Stiffness is what this part adds to a robot's gripper, a frame 900 mm long that is held at one end only. Two of them stand on edge on a flat bed, between end plates 860 mm apart. About 40 kg hang from the bed 580 mm from the near plate's inner face, and the bed alone would sag some 5 mm. M8 screws come up through the bed at 160, 380, 480 and 700 mm from that face, and through each end plate at 20, 45, 155 and 180 mm above the bed. All reach 20 mm into the part, on its middle plane. A hood leaves 213 mm of height above the bed and 16 mm outward from that plane. Every kilogram counts against the robot's payload. The yearly need is 4,000.

Height gives the most stiffness for its weight, so the web is 200 mm high and clears the hood by 13 mm. It is laser-cut from 15 mm 6061-T6 plate, then tapped in a jig and anodised. An M8 thread in its edge keeps 3.5 mm of metal on each side.

Four windows, 130 by 160 mm, remove 43 % of the metal where it adds least. Their 50 mm corner radii keep the posts between them stiff. Two webs, counting only the strips above and below the windows, have about 14 × 10⁶ mm⁴. The bending sag falls to about 0.03 mm, with up to as much again from shear across the windows.

The windows sit 5 mm above the middle. That leaves 40 mm on the bed's side, where the screw holes are 27 mm deep, and 30 mm at the top. The 50 mm posts at the ends take the end plates' screws in the same way.

CAD program (FreeCAD, mm):

```python
"""Gripper web, drawn flat about its middle: X points up from the bed, which is at X = -100, and the near end plate's inner face is at Y = -430."""

import math
import FreeCAD as App
import Part
from FreeCAD import Vector

PITCH = {3: 0.5, 4: 0.7, 5: 0.8, 6: 1, 8: 1.25, 10: 1.5, 12: 1.75, 14: 1.5, 16: 2, 18: 1.5, 20: 2.5, 24: 3, 27: 2}

HOOD = (280, 230, 900)
END_PLATE = 20
BED = 15
WEB = (HOOD[2] - 2 * END_PLATE, 200, 15)  # two webs make a girder of the bed and the end plates


def oblong(length, width, thickness, x=0, y=0, radius=0):
    """A flat block centred on (x, y), with rounded corners."""
    block = Part.makeBox(length, width, thickness, Vector(x - length / 2, y - width / 2, 0))
    if radius:
        upright = [e for e in block.Edges if e.BoundBox.ZLength > thickness / 2]
        block = block.makeFillet(radius, upright)
    return block


def tapped(spot, way, d, reach):
    """The cutter of a tapped hole that runs from a spot along a way."""
    depth = math.ceil(reach + 5 * PITCH[d])
    tap = math.ceil(reach + 2 * PITCH[d])
    thread = Part.makeCylinder(d / 2, tap, spot, way)
    core = Part.makeCylinder((d - PITCH[d]) / 2, depth - tap, spot + way * tap, way)
    return thread.fuse(core)


length, height, thickness = WEB
web = oblong(height, length, thickness)
windows = [oblong(height - 70, 160, thickness, 5, (k - 1.5) * 200, 50) for k in range(4)]

# M8 x 35 screws through the bed
threads = [tapped(Vector(-height / 2, y, thickness / 2), Vector(1, 0, 0), 8, 35 - BED) for y in (-270, -50, 50, 270)]

# M8 x 40 screws through the end plates
for side in (-1, 1):
    for x in (-160 / 2, -110 / 2, 110 / 2, 160 / 2):
        threads.append(tapped(Vector(x, side * length / 2, thickness / 2), Vector(0, -side, 0), 8, 40 - END_PLATE))

result = web.cut(windows + threads)
Part.show(result)
```
